- Job: closes the lower end of the upright outlet pipe of an oil diffusion pump, vacuum-tight, and holds the oil baffle.
- Datum: the pipe's lower end. The pipe is steel, 57 mm outside and 50 bore.
- A 30 mm side port, through which gas enters and oil drains back to the boiler, has its lower edge 9 above the datum. It must stay open, and little oil may be trapped below it.
- The baffle stands on a 5 mm rod on the pipe's axis, with 5.5 of M5 thread at its foot. The owner unscrews it for cleaning. Inrushing air must not lift it.
- No narrow gaps that hold gas or oil on the vacuum side.
- Pressure: 0.1 MPa from below.
- 400 pieces a year.

A flat disc would close the pipe but leave a pocket 9 mm deep under the port, holding π/4 × 50² × 9 = 17.7 cm³ of oil. This bottom rises into the pipe as a plug and stops 1 mm below the port, so only about 5 cm³ stays behind.

The plug is a cone, 48 across at its foot and 42 at the top. In the 50 bore that leaves a gap of 1 mm, widening upward to 4, where a close fit would make a crevice that gives off gas slowly. Under it a rim, 57 across and 4 thick, meets the pipe's end and is welded from outside, right through the 3.5 mm wall, as a shallower weld would leave a slit open to the vacuum.

The plug's height takes an M5 thread 7 deep, with 3.5 of solid metal below the drilled hole. The rod jams in the thread like a stud, so air cannot lift it. A little air stays trapped under the rod, though, and leaks out slowly, which the brief forbids: the rod needs a flat filed along its whole thread, deeper than the thread, to let the air out.

It is turned from mild steel bar, which welds to the pipe. Pressure bends the rim to about 6 × (0.1 × 25² / 8) / 4² = 3 MPa.

CAD program (build123d, mm):

```python
"""Riser bottom. z = 0 is the rim's underside; the pipe's lower end lies at z = 4."""

from build123d import *

RISER_D = 57
RISER_FLOOR_T = 12
RISER_RIM, RISER_CONE = 4, (48, 42)  # the bottom stands off the bore, so that it leaves no crevice
BAFFLE_ROD_D = 5
BAFFLE_TAP_H = 7
BAFFLE_DRILL_H = 8.5
UP = (Align.CENTER, Align.CENTER, Align.MIN)

with BuildPart() as bottom:
    Cylinder(RISER_D / 2, RISER_RIM, align=UP)
    with Locations((0, 0, RISER_RIM)):
        Cone(RISER_CONE[0] / 2, RISER_CONE[1] / 2, RISER_FLOOR_T - RISER_RIM, align=UP)
    with Locations((0, 0, RISER_FLOOR_T)):
        Hole(BAFFLE_ROD_D / 2, BAFFLE_TAP_H)  # M5; the baffle's rod jams in it like a stud, so roughing air cannot lift it
        Hole(2.1, BAFFLE_DRILL_H)

result = bottom.part
```
